- Closes the front of a microtome's mechanism against tissue shavings and carries the knob for section thickness. Datum: the specimen head's axis at the top of its stroke.
- A 40 mm cylinder passes through on that axis and travels 59 mm down.
- Behind it: a column with an M4 thread 49 mm left and 100 mm down, and a bearing block with M4 threads 64 mm right, 45 and 100 mm down.
- It stands on a base 115 mm below the axis.
- A sheet cover meets its rear. The cover's outside runs from 96 mm left to 162 mm right and up to 78 mm.
- Rotary switch 57 mm right and 22 mm up: 10 mm threaded neck, 9.85 mm long, with a 2.5 mm nut. The knob is 22 mm across; its 24 clicks of 15° need marks. Turning takes 80 N mm.
- -30 °C, wiped with 70% ethanol.
- 400 needed yearly.

The plate takes its outline, 258 x 193 mm, from the cover and the base, so the edges end flush. The slot is 50 mm wide and 109 mm long, which keeps 5 mm clear round the cylinder over the whole stroke. It stays open here; closing it needs something that moves with the cylinder.

Everything but the screw seats and the scale is a flat contour, so I laser-cut it from 6.35 mm aluminium sheet. The switch limits the thickness: its neck less the nut leaves 7.35 mm, so 1 mm of thread remains beyond the nut.

The scale is engraved 0.3 mm deep, because a printed one would have to survive years of ethanol. Its 24 ticks lie between 13.5 and 16.5 mm from the knob's centre, outside the 11 mm radius of the knob, and stay visible.

Three countersunk 4.5 mm holes take the M4 screws. Their heads lie flush, so shavings wipe off the front. The plate is anodised.

CAD program (FreeCAD, mm):

```python
"""Front plate."""

import FreeCAD as App
import Part
from FreeCAD import Vector

STROKE = 59
SECTIONS = [*range(10), *range(10, 20, 2), *range(20, 61, 5)]  # micrometres at each click of the thickness knob
BASE_Z = -115
PLATE_T, PLATE_LEFT, PLATE_RIGHT, PLATE_TOP = 6.35, -96, 162, 78
PLATE_SCREWS = [(64, -45), (64, -100), (-49, -100)]
CYLINDER = 40
KNOB_X = 57
KNOB_Z = 22


def hole(d, depth, x, y):
    return Part.makeCylinder(d / 2, depth, Vector(x, y, -depth))


def sunk(m, depth, x, y):
    """Clearance hole with a countersink for ISO 10642 heads."""
    r, head_r = m / 2 + 0.25, 1.12 * m
    sink = head_r - r
    cone = Part.makeCone(r, head_r, sink, Vector(x, y, -sink))
    return hole(2 * r, depth, x, y).fuse(cone)


def slot(length, r, depth):
    """Slot from the origin down along -y, cut down from the face."""
    wire = Part.Wire([
        Part.Arc(Vector(r, 0, 0), Vector(0, r, 0), Vector(-r, 0, 0)).toShape(),
        Part.LineSegment(Vector(-r, 0, 0), Vector(-r, -length, 0)).toShape(),
        Part.Arc(Vector(-r, -length, 0), Vector(0, -length - r, 0), Vector(r, -length, 0)).toShape(),
        Part.LineSegment(Vector(r, -length, 0), Vector(r, 0, 0)).toShape(),
    ])
    return Part.Face(wire).extrude(Vector(0, 0, -depth))


plate = Part.makeBox(PLATE_RIGHT - PLATE_LEFT, PLATE_TOP - BASE_Z, PLATE_T, Vector(PLATE_LEFT, BASE_Z, -PLATE_T))
plate = plate.cut(slot(STROKE, (CYLINDER + 10) / 2, PLATE_T))

# thickness scale, a tick for each click
tick = Part.makeBox(3, 0.3, 0.3, Vector(KNOB_X + 15 - 1.5, KNOB_Z - 0.15, -0.3))
knob = Vector(KNOB_X, KNOB_Z, 0)
plate = plate.cut([tick.rotated(knob, Vector(0, 0, 1), i * 360 / len(SECTIONS)) for i in range(len(SECTIONS))])

plate = plate.cut(hole(10.3, PLATE_T, KNOB_X, KNOB_Z))
plate = plate.cut([sunk(4, PLATE_T, x, y) for x, y in PLATE_SCREWS])

result = plate
Part.show(result)
```
